At each corner of a satellite's board stack, this piece fills the gap between the uppermost circuit board and a cross rib, round an M3 rod whose nut clamps everything together. The gap is 3.7 mm by the drawing, but the rib's height is fixed and the six boards below may together be up to 0.96 mm thicker or thinner. The nearest board edge is 3.4 mm from the rod's axis, launch adds up to 50 N along the rod, and eight pieces are needed a year.

A fixed length cannot work here: the real gap may lie anywhere from about 2.7 to 4.7 mm, and a wrong spacer would either leave the boards loose or strain the rib. So this is the piece that takes up the error. I turn it from 6061 bar as a blank 5 mm long, and face each set to the measured stack. The drawing's 3.7 mm is only the nominal length: a piece cut to that at once would be up to 1 mm short over thin boards. That is quick on a lathe, and eight a year justify no shims or adjusters.

The bore is 3.2 mm, a close clearance on the M3 rod. The outside is 5 mm, which keeps the ring 0.9 mm inside the nearest board edge and leaves a 0.9 mm wall. Its section is π/4 x (5² - 3.2²) = 11.6 mm², so 50 N adds only about 4 MPa to the clamping stress.

The part in FreeCAD (millimetres):

```python
"""Top spacer."""

import FreeCAD as App
import Part
from FreeCAD import Vector

PLATE = 1.5
BOTTOM, TOP = 3.2, 109.5
DECK_H, DECK_BOARD = 5.8, 1.2
DECK_Z = TOP - PLATE - DECK_H
CLEAR = {1.6: 1.8, 2: 2.2, 2.5: 2.7, 3: 3.2}
BAR_H = 6.5
LOW_BAR, HIGH_BAR = BOTTOM + PLATE, DECK_Z - DECK_BOARD - BAR_H
LOW_TOP = LOW_BAR + BAR_H
BOARD_T = 1.6
SPACER_D, FOOT_GAP, GAP, BATTERY_GAP = 5, 4, 11, 22
GAPS = {"ground": FOOT_GAP, "interface": GAP, "power": GAP, "amplifier": BATTERY_GAP, "radio": GAP, "controller": GAP}
LEVEL = {board: LOW_TOP + sum(list(GAPS.values())[:k + 1]) + k * BOARD_T for k, board in enumerate(GAPS)}  # undersides
FACE = {board: z + BOARD_T for board, z in LEVEL.items()}
TOP_GAP = round(HIGH_BAR - FACE["controller"], 1)  # the top spacers are faced to suit the measured stack
length = TOP_GAP

part = Part.makeCylinder(SPACER_D / 2, length)
part = part.cut(Part.makeCylinder(CLEAR[3] / 2, length + 2, Vector(0, 0, -1)))

result = part
Part.show(result)
```
